- Top drum of a three-digit counter in a pipette; it shows the hundreds of microlitres.
- Datum: its underside, which rests on the hub of the drum below, 10.5 mm across.
- An 8 mm screw passes through the middle. It turns and slides, and must not drive this drum.
- Pinion: 8 teeth, module 0.6, axis 8.4 mm from the drum's, its top at z 1.1. A quarter turn of the pinion must move the drum by one digit, a tenth of a turn.
- Frame: 15.3 mm bore round the drum.
- Cover: its underside at z 4.6.
- Load: only the pinion's push and the drum's own friction.
- Indoors, behind a window; 50,000 a year.

A quarter turn of the pinion is two teeth. For these to make a tenth of a turn, the drum needs 20 teeth, and at module 0.6 that also gives the 8.4 mm centre distance: 0.6 × (20 + 8) / 2.

The teeth fill the lowest 1.2 mm, so the pinion's top stays 0.1 mm below the number band. They end at 6.4 mm radius, inside the band, which is 14.6 mm across and 3 mm high. That leaves 0.35 mm to the frame's bore and 0.4 mm under the cover.

The bore is 8.2 mm and plain, so the screw turns freely in it. Nothing stands above the band, since no further drum follows.

Acetal needs no grease at these loads. Ten ticks mark the digits. They run to the band's lower edge, open along the mould's pull, so they need no slides.

The part in CadQuery (millimetres):

```python
"""Hundreds drum."""

from math import acos, cos, pi, radians, sin, tan
import cadquery as cq

MODULE = 0.6
DRUM_TEETH = 20
BACKLASH = 0.06
DRUM_D, DRUM_BORE, BAND, LAYER, LOCK_R = 14.6, 8.2, 3, 1.2, 6.4
DIGIT = 36


def tooth(count, tip):
    """One involute tooth along +X, out to the radius tip."""
    pitch = MODULE * count / 2
    base, root = pitch * cos(radians(20)), pitch - 1.25 * MODULE
    involute = lambda r: tan(acos(min(base / r, 1))) - acos(min(base / r, 1))
    half = lambda r: (pi * MODULE / 2 - BACKLASH) / (2 * pitch) + involute(pitch) - involute(r)
    flank = [(r * cos(half(r)), r * sin(half(r))) for r in (root - 0.2, base, (base + tip) / 2, tip)]
    other = [(x, -y) for x, y in flank]
    return (
        cq.Workplane("XY")
        .moveTo(*flank[0])
        .lineTo(*flank[1])
        .threePointArc(flank[2], flank[3])
        .threePointArc((tip, 0), other[3])
        .threePointArc(other[2], other[1])
        .lineTo(*other[0])
        .close()
    )


root = MODULE * (DRUM_TEETH / 2 - 1.25)
one = tooth(DRUM_TEETH, LOCK_R).extrude(LAYER).val()
teeth = (
    cq.Workplane("XY")
    .polarArray(0, DIGIT / 4, 360, DRUM_TEETH)
    .eachpoint(lambda loc: one.moved(loc))
)
band = cq.Workplane("XY", origin=(0, 0, LAYER)).circle(DRUM_D / 2).extrude(BAND)
bore = cq.Workplane("XY").circle(DRUM_BORE / 2).extrude(LAYER + BAND)

# a tick for each digit
ticks = (
    cq.Workplane("XY", origin=(0, 0, LAYER))
    .polarArray(DRUM_D / 2, 0, 360, 10)
    .rect(0.4, 0.4)
    .extrude(1.8)
)

result = (
    cq.Workplane("XY")
    .circle(root)
    .extrude(LAYER + BAND)
    .union(band)
    .union(teeth)
    .cut(bore)
    .cut(ticks)
)
```
